Oil at 350 bar has to get from a valve into a ram's barrel through a short connection. The barrel is 110 mm outside with a 10 mm wall and a 12 mm port; the valve's face lies 87 mm from the barrel's axis and seals with an O-ring of 12 by 2 mm round an 8 mm hole. A mounting pad beside it is cut out to 34 mm round the port. The piston passes the barrel's bore, so nothing may reach into it. 300 pieces a year, in dust and wet.

The connection needs a seam of its own all round, so that no oil gets under the mounting pad. A plain round stub, 24 mm across, leaves 5 mm to the pad's cut-out. Its end gives the O-ring, 16 mm outside, a land of 4 mm.

It stands 32 mm high, from the barrel's 55 mm radius to the valve's face at 87. A spigot 11.8 across and 4 mm long centres it in the port and ends 6 mm short of the bore, clear of the piston.

An 8 mm way runs right through. With 8 mm of wall round it, the stress is 35 × (12² + 4²) / (12² − 4²) = 44 MPa, so S355 is ample, and it welds well to the barrel. It is turned from bright bar, 33 mm high instead of the drawn 32; its end is faced together with the pad after welding, so that both lie in one plane at 87.

The model, in CadQuery:

```python
"""Port nipple. z = 0 is its shoulder on the barrel, 55 mm from the barrel's axis; z runs outward."""

import cadquery as cq

PLAY = 0.1
BARREL_D = 110
OIL_D = 8
PORT_D, PORT_HOLE, PORT_SPIGOT = 24, 12, 4  # the nipple stands in the barrel's port, in a seam of its own
PAD_TOP = 87
PORT_H = PAD_TOP - BARREL_D / 2

result = (
    cq.Workplane("XY")
    .circle(PORT_D / 2)
    .extrude(PORT_H)
    .union(cq.Workplane("XY").circle(PORT_HOLE / 2 - PLAY).extrude(-PORT_SPIGOT))
    .faces(">Z")
    .workplane(origin=(0, 0, 0))
    .hole(OIL_D)
)
```
